Each leg of a marching toy slides up and down on a fixed pin near its top. The pin is mounted in a steel plate 0.4 mm thick with a 1.6 mm hole. From that plate's outer face, the leg's inner face runs at 1.6 mm; the leg is 0.4 mm thick and has an upright slot 1.5 mm wide. A spring-steel washer, 4.6 mm across with a 1.15 mm toothed hole, is pushed on by hand to retain the leg. The leg must stay flat, or its foot swivels. It rubs two to three times a second, with up to 2 N fore and aft. With two to a toy, 100,000 are needed a year.

The stud has to do two things: guide the slot, and hold the leg square to the pin. A 1.4 mm pin guides, with 0.1 mm of play in the slot. For squareness the leg runs between two faces 4.6 mm across: a flange on the stud and the washer. The flange's face is at 1.55 mm and the washer's seat at 2.05 mm, so the 0.4 mm leg has 0.1 mm of play.

Behind the flange the body is 3 mm across and seats on the plate. The flange's rear edge is chamfered. The washer bites on a 1.2 mm spigot, 1 mm long and chamfered, and stops against the pin's step.

Brass C260 runs well against the steel leg and heads in three blows. The 1.5 mm tail goes through the plate and is staked to 2.4 mm before the leg is hung, so riveting never touches the moving parts.

The part in build123d (millimetres):

```python
"""Guide stud. Its flange and washer hold the leg flat, so that the foot can't swivel."""

from build123d import *

PIN_D = 1.5
RIVET_D, RIVET_H = 2.4, 0.35  # a tail once it is staked
STUD_D = 3.0
FLOAT = 0.1  # end play at a shoulder
MOTOR_IN = 4.5
PLATE_T = 0.4
MOTOR_OUT = MOTOR_IN + PLATE_T
LEG_X = 6.5
LEG_T = 0.4
LEG_PIN_D = 1.4
SPIGOT_D, SPIGOT_L = 1.2, 1.0  # the pin's end, where the washer bites
WASHER_D = 4.6
WASHER_X = LEG_X + LEG_T + FLOAT / 2
BASE = (Align.CENTER, Align.CENTER, Align.MIN)


def rod(d, z0, z1, mode=Mode.ADD):
    with Locations((0, 0, min(z0, z1))):
        Cylinder(d / 2, abs(z1 - z0), align=BASE, mode=mode)


def rivet_tail(z, closed):
    """A tail that points down from z: staked flat, or as long as it is before."""
    if closed:
        rod(RIVET_D, z - RIVET_H, z)
    else:
        rod(PIN_D, z - RIVET_H * (RIVET_D / PIN_D) ** 2, z)


def lead_in(part, ends, size=0.2):
    """Chamfers the lowest (0) or highest (-1) end."""
    for end in ends:
        chamfer(part.faces().sort_by(Axis.Z)[end].outer_wire().edges(), size)


def spigot(part, z):
    """The end of a leg's pin, from z up through its washer."""
    rod(SPIGOT_D, z, z + SPIGOT_L)
    lead_in(part, [-1])


closed = True

flange = LEG_X - FLOAT / 2 - MOTOR_OUT
with BuildPart() as stud:
    rod(PIN_D, -PLATE_T, 0)
    rod(STUD_D, 0, flange)
    rod(WASHER_D, flange / 2, flange)
    chamfer(stud.edges().filter_by(GeomType.CIRCLE).filter_by(lambda e: e.radius > STUD_D / 2 + 0.1).sort_by(Axis.Z)[0], flange / 4)
    rod(LEG_PIN_D, flange, WASHER_X - MOTOR_OUT)
    spigot(stud, WASHER_X - MOTOR_OUT)
    rivet_tail(-PLATE_T, closed)

result = stud.part
```
